Please design the pressure tube of a double-acting hydraulic cylinder, 1,500 a year. Measure from its base end.

- Base cap, fixed for good: 50.7 mm spigot, 8 mm long. Its shoulder is flat to 52.3 mm diameter, then bevelled back at 35 degrees.
- Piston: 50.8 mm bore. Its seal works from 42.8 to 163.2 mm, its wear rings from 32.8 to 173.2 mm. They enter from the mouth.
- Gland: seats on the mouth at 227 mm, with M54 × 1.5 thread from 209 to 224 mm and an O-ring between 192 and 198 mm.
- Two port bosses in line at 21 and 182 mm, with 23.8 mm necks ending 29.15 mm from the axis. Flow is 15 l/min.

Working pressure is 207 bar, proof 310 bar; end thrust reaches 42 kN. The outside must pass a 70 mm gap. It works outdoors.

The tube has to hold 310 bar, guide a seal and take a thread at its mouth. I use S355 ready-to-hone tube, 60.3 mm outside.

The base end is bevelled at 35 degrees down to 52.3 mm, making a 70 degree weld groove with the cap.

The thread's core is 52.4 mm, so the seal passes it untouched and then meets a 15 degree lead-in. The 8 mm oil holes lie outside the seal's working path, but the seal must cross the rod port's hole at assembly. An undercut to 52 mm lifts that edge 0.6 mm clear. Spot faces 1 mm deep locate the bosses. At the rod port that leaves 3.15 mm of wall: 31 × 55.15 / 6.3 = 271 MPa on test, before the boss's support.

A shallow band, 59.4 mm in diameter, is turned true to the bore. The chuck holds it while the ends are cut, so thread and bore share one axis. Honing follows the welding of the bosses.

The part in FreeCAD (millimetres):

```python
"""Barrel."""

from math import radians, tan
import FreeCAD as App
import Part
from FreeCAD import Vector

EDGE = 0.5  # the chamfer on the mouth's outer edge is half of this
BEVEL = tan(radians(35))  # each flank of a weld groove
BARREL_D = 60.3
BARREL_L = 227
BORE = 50.8
ROOT_D = 52.3  # barrel and cap are bevelled down to this; the first pass melts the root face onto the spigot
BARREL_BEVEL_L = (BARREL_D - ROOT_D) / 2 * BEVEL
BAND_D, BAND_FROM, BAND_TO = 59.4, 112, 152  # shallow band, turned true to the bore; from the base end
PORTS = (21, 182)  # from the base end
SPOT_D, SPOT_DEPTH = 24, 1  # spot face that locates each boss
UNDERCUT_D, UNDERCUT_L, UNDERCUT_RAMP = 52, 9, 2.5  # takes the piston seal past the rod port's hole at assembly
OIL_HOLE = 8
THREAD_D = 54
THREAD_CORE = 52.4
MOUTH_THREAD_L, MOUTH_RELIEF_D, MOUTH_LEAD_L = 19, 54.4, 3  # 15 degree lead-in for the seals
RELIEF_L = 3  # behind each thread

r, bore, band, relief = BARREL_D / 2, BORE / 2, (BARREL_D - BAND_D) / 2, BARREL_L - MOUTH_THREAD_L
near, far = PORTS[1] - UNDERCUT_L / 2, PORTS[1] + UNDERCUT_L / 2

profile = [
    # weld bevel
    (bore, 0), (ROOT_D / 2, 0), (r, BARREL_BEVEL_L),
    # band
    (r, BAND_FROM), (r - band, BAND_FROM + band), (r - band, BAND_TO - band), (r, BAND_TO),
    # chamfer at the mouth
    (r, BARREL_L - EDGE / 2), (r - EDGE / 2, BARREL_L),
    # thread, relief and lead-in at the mouth
    (THREAD_D / 2, BARREL_L), (THREAD_D / 2, relief),
    (MOUTH_RELIEF_D / 2, relief), (MOUTH_RELIEF_D / 2, relief - RELIEF_L),
    (THREAD_CORE / 2, relief - RELIEF_L), (bore, relief - RELIEF_L - MOUTH_LEAD_L),
    # undercut
    (bore, far + UNDERCUT_RAMP), (UNDERCUT_D / 2, far), (UNDERCUT_D / 2, near), (bore, near - UNDERCUT_RAMP),
]
outline = Part.makePolygon([Vector(x, 0, z) for x, z in profile + profile[:1]])
barrel = Part.Face(outline).revolve(Vector(0, 0, 0), Vector(0, 0, 1), 360)

inward = Vector(0, 1, 0)
for z in PORTS:
    # the spot face's cutter starts clear of the barrel
    spot = Part.makeCylinder(SPOT_D / 2, 2 * SPOT_DEPTH, Vector(0, -r - SPOT_DEPTH, z), inward)
    # oil holes
    hole = Part.makeCylinder(OIL_HOLE / 2, r, Vector(0, -r, z), inward)
    barrel = barrel.cut(spot).cut(hole)

result = barrel
Part.show(result)
```
